The trigger of a manipulator handle is propped by a hardened rod, 4.97 mm thick, that slides out of the handle's top face. The part wanted lets the thumb push the rod in freely, holds it against 600 N outward, and frees it at a press of the thumb.

Positions from the rod's axis, along that face:
- two M3 button screws 10 mm forward and 8.5 mm to each side hold the part down, their heads 2.4 mm off the face;
- a 4 mm coil spring 7 mm to the rear pushes up under it;
- a round shank, 13 mm thick, is fixed in the handle about 18 mm forward, leans 18° away from the rod and must not be touched.

The thumb comes from the rear. The hold must work with dry or slightly greasy steel, at a friction of 0.12 or more. 80 a year.

A tilting plate does all three jobs without teeth. The spring lifts its tail, the plate cocks about 3.5° in its 5.1 mm eye, and the eye's edges bite on the rod. Pressing the tail squares it up and frees the rod.

In the cocked plate, 2 mm thick, the biting edges lie 2.3 mm apart along the rod. It holds if friction exceeds that distance/(2 x lever) = 2.3/(2 x 10) = 0.115. That is only just under 0.12: an eye wider than 5.14 mm would slip. So the plate is no thicker than 2 mm and must pivot exactly 10 mm from the rod. A ground relief, 0.3 mm deep, ends there and leaves an edge under the middle of the screw heads.

600 N at 10 mm bends the section beside the eye: 6,000 N mm over 12.9 mm³ is about 470 MPa. Soft stainless would yield, and the edges must bite, so it is 420, laser-cut, reamed and hardened.

The outline is 24.4 x 30.7 mm, with the tail 17 mm behind the rod for the thumb. Against the full 600 N, at a friction of 0.2, the thumb alone would need 600 x (10 - 2.3/(2 x 0.2))/(10 + 17), about 95 N. So the fingers squeeze the trigger first, which takes the load off the rod. A 15.5 mm round notch in the nose clears the shank.

The model, in CadQuery:

```python
"""Lock plate. Cocks on the lock rod, as in a bar clamp: the thumb pushes the rod after the trigger to keep a grip, and presses the plate's tail to let go."""

import cadquery as cq

LOCK_FULCRUM = 10
LOCK_SCREW, LOCK_RELIEF, LOCK_NOTCH = 8.5, (4, 0.3), (15.5, 18)  # the relief's width and depth, the notch's diameter and centre
LOCK_PLATE = (-17, 13.7, 24.4, 2)
LOCK_EYE = 5.1

tail, nose, wide, thick = LOCK_PLATE
plate = (
    cq.Workplane("XY", origin=(0, (nose + tail) / 2, 0))
    .box(wide, nose - tail, thick)
    .edges("|Z")
    .fillet(2)
    .faces(">Z")
    .workplane(origin=(0, 0, 0))
    .hole(LOCK_EYE)
    .pushPoints([(side * LOCK_SCREW, LOCK_FULCRUM) for side in (1, -1)])
    .hole(3.4)
    .pushPoints([(0, LOCK_NOTCH[1])])
    .hole(LOCK_NOTCH[0])  # goes round the wrist's shank
)
relief = (
    cq.Workplane("XY", origin=(0, LOCK_FULCRUM - LOCK_RELIEF[0], thick / 2 - LOCK_RELIEF[1]))
    .box(2 * wide, LOCK_RELIEF[0], thick, centered=(True, False, False))
)
plate = plate.cut(relief)  # its outer edge is the fulcrum, under the middle of the screws' heads

result = plate
```
